Five blade fuses of a climbing robot are changed from below, through an opening of 22 × 43 mm with 3.9 mm corner radii in its floor, and need a cover that comes off quickly and keeps out wash water. The fuses need 9 mm of free depth below the floor's underside over the whole opening, and no more than 14 mm may be used, as the wall passes close by. Fixed M3 nuts, open to the robot's inside, sit in the floor 18.4 mm to each side of the opening's middle, across its short way; a foam frame, 3.5 mm wide and 3 mm thick, lies round the opening and should be squeezed to 2 mm. Suction of 3.2 kPa pulls on the cover with a few newtons. 60 a year.

The fuses hang below the floor, so the lid is a cup with a rim. Its inside matches the opening and is 9.5 mm deep. With a 1.5 mm bottom it ends 11 mm below the floor, clear of the wall.

The rim is a 2 mm plate that reaches 3.5 mm beyond the opening, just the width of the foam. Two ears carry the screws outside the seal, so the foam frame needs no holes. Water could still creep in along the threads, as the nuts are open to the inside; medium threadlocker on both screws, fresh each time the lid goes on, shuts that way. Round each screw stands a 2 mm stop, which lands on the floor and sets the foam's squeeze however hard the screw is turned.

With only a few newtons of suction, 1.5 mm walls are enough. Printed in PA12 powder, cup, ears and stops come in one piece without a tool, and the plastic can't short a fuse that it touches.

The part in OpenSCAD (millimetres):

```openscad
// Fuse lid.

$fn = 96;
eps = 0.01;

SIDES = [-1, 1];  // of the opening's middle, along x: one screw on each
CLEAR_3 = 3.4;
TAPE_GAP = 2;
FUSE_HATCH = [22, 43];
FUSE_CUP = 9.5;
HATCH_R = 3.9;
HATCH_SEAL_W = 3.5;
HATCH_LID_T = 2;
HATCH_EAR = 7.6;
HATCH_RIB = 1.5;
FUSE_SCREW_X = FUSE_HATCH[0] / 2 + HATCH_SEAL_W + HATCH_EAR / 2 + 0.1;

FUSE_HOLES = [for (s = SIDES) [s * FUSE_SCREW_X, 0]];

module rounded(width, height, radius) {
    offset(r = radius)
        square([width - 2 * radius, height - 2 * radius], center = true);
}

// A tab from the middle of a lid or box out to each screw.
module ears(holes, d) {
    for (p = holes)
        hull() {
            circle(d = d);
            translate(p) circle(d = d);
        }
}

module hatch_plan(size, grow = 0) {
    rounded(size[0] + 2 * grow, size[1] + 2 * grow, HATCH_R + grow);
}

// The plate under the seal, with a stop round each screw.
module hatch_lid(size, holes) {
    low = -TAPE_GAP - HATCH_LID_T;
    difference() {
        translate([0, 0, low]) {
            linear_extrude(HATCH_LID_T) {
                hatch_plan(size, HATCH_SEAL_W);
                ears(holes, HATCH_EAR);
            }
            for (p = holes)
                translate(p) cylinder(d = HATCH_EAR, h = -low);
        }
        for (p = holes)
            translate([p[0], p[1], low - eps])
                cylinder(d = CLEAR_3, h = -low + 2 * eps);
    }
}

difference() {
    union() {
        hatch_lid(FUSE_HATCH, FUSE_HOLES);
        translate([0, 0, -FUSE_CUP - HATCH_RIB])
            linear_extrude(FUSE_CUP + HATCH_RIB - TAPE_GAP)
                hatch_plan(FUSE_HATCH, HATCH_RIB);
    }
    translate([0, 0, -FUSE_CUP])
        linear_extrude(FUSE_CUP + eps)
            hatch_plan(FUSE_HATCH);
}
```
